The shaft carries the rotor and flywheel of a 400 W, 3450 rpm motor. Positions are in mm from the flywheel-side face of the front bearing, positive toward the rear.

- Bearings: two 6203 (17 bore, 12 wide, inner ring 24.4 outside), at 0 to 12 and 91 to 103.
- Rotor stack: 22 mm bore, from 27 to 77, to be held without slip. Its end rings, 25 mm bore, reach 9 mm past each end.
- Flywheel hub: 15 mm bore, from −16.5 to 0, with a 5 × 5 × 12 key. An M12 thin nut, 6 thick, over a 2.5 mm lock washer clamps it against the bearing.
- Another shaft's end comes as near as −27.5.
- Torque up to 2.2 N m; thrust up to 990 N toward the rear.
- The rotor's air gap is only 0.3 mm.
- Yearly need: 30,000.

With a 0.3 mm air gap, the bearing seats and the stack's seat must run true to each other, so I turn the shaft from C45 and grind its seats.

The diameters step up from the front: M12 thread, 15 for the flywheel, 17 for the bearing, 21.6, then 22.04 where the stack is pressed on. The 21.6 length lets the stack slide freely until the press begins. A 24 mm collar stops it and also locates the rear bearing. Both bearing shoulders stay below the 24.4 mm inner ring.

The 15 mm seat stops 1 mm inside the flywheel's hub, so the nut clamps the hub and not the step. Grooves 3 mm wide relieve the thread and the bearing shoulders. The keyway is 3 mm deep. At 2.2 N m the key carries 293 N, about 21 MPa on its straight flank. The shaft is 130 mm long and ends 1.5 mm short of the other shaft's nearest approach.

The model, in CadQuery:

```python
"""Rotor shaft. z runs toward the rear from the shaft's front end, so the brief's zero, the front bearing's flywheel-side face, is at z = 26."""

import cadquery as cq

STACK = 50
STACK_AT = 53
CORE_D = 22
B6203 = (17, 40, 12, 24.4)
FRONT_BEARING = 26
REAR_BEARING = 117
HUB_D = 15
NUT_D = 12
KEY = 5
KEY_L = 12
KEY_DEEP = 3
TIGHT, SLIP, RELIEF_D, RELIEF_W = 0.01, 0.02, 9.3, 3

LEDGE = STACK_AT + STACK
ROTOR_STEPS = [(NUT_D, 0, 10.5), (HUB_D - SLIP, 10.5, FRONT_BEARING + 0.5), (B6203[0] + TIGHT, FRONT_BEARING + 0.5, FRONT_BEARING + B6203[2]),
               (CORE_D - 0.4, FRONT_BEARING + B6203[2], STACK_AT - 1), (CORE_D + 0.04, STACK_AT - 1, LEDGE), (24, LEDGE, REAR_BEARING), (B6203[0] + TIGHT, REAR_BEARING, REAR_BEARING + 13)]
ROTOR_RELIEFS = [(RELIEF_D, 10.5 - RELIEF_W), (B6203[0] - 0.6, FRONT_BEARING + B6203[2] - RELIEF_W), (B6203[0] - 0.6, REAR_BEARING)]
ROTOR_KEYS = [18]


def shaft_profile(steps):
    """Corners (r, z) from end to end, with a chamfer at each end and shoulder."""
    corners, sizes = [], [0, *(step[0] for step in steps), 0]
    for (d, z0, z1), before, after in zip(steps, sizes, sizes[2:]):
        c0, c1 = (1.2 if d == NUT_D and not other else min(0.5, (d - other) / 2) * (d > other + 0.2) for other in (before, after))
        corners += [(d / 2 - c0, z0), (d / 2, z0 + c0), (d / 2, z1 - c1), (d / 2 - c1, z1)]
    return list(dict.fromkeys((round(r, 3), z) for r, z in corners))


steps = ROTOR_STEPS
reliefs = ROTOR_RELIEFS
keys = ROTOR_KEYS

part = (
    cq.Workplane("XZ")
    .polyline([(0, steps[0][1]), *shaft_profile(steps), (0, steps[-1][2])])
    .close()
    .revolve(360, (0, 0, 0), (0, 1, 0))
)

for d, z in reliefs:
    part = part.cut(cq.Workplane("XY", origin=(0, 0, z)).circle(15).circle(d / 2).extrude(RELIEF_W))

keyways = (
    cq.Workplane("YZ")
    .workplane(offset=HUB_D / 2 - KEY_DEEP)
    .pushPoints([(0, z) for z in keys])
    .slot2D(KEY_L, KEY, 90)
    .extrude(KEY)
)

result = part.cut(keyways)
```
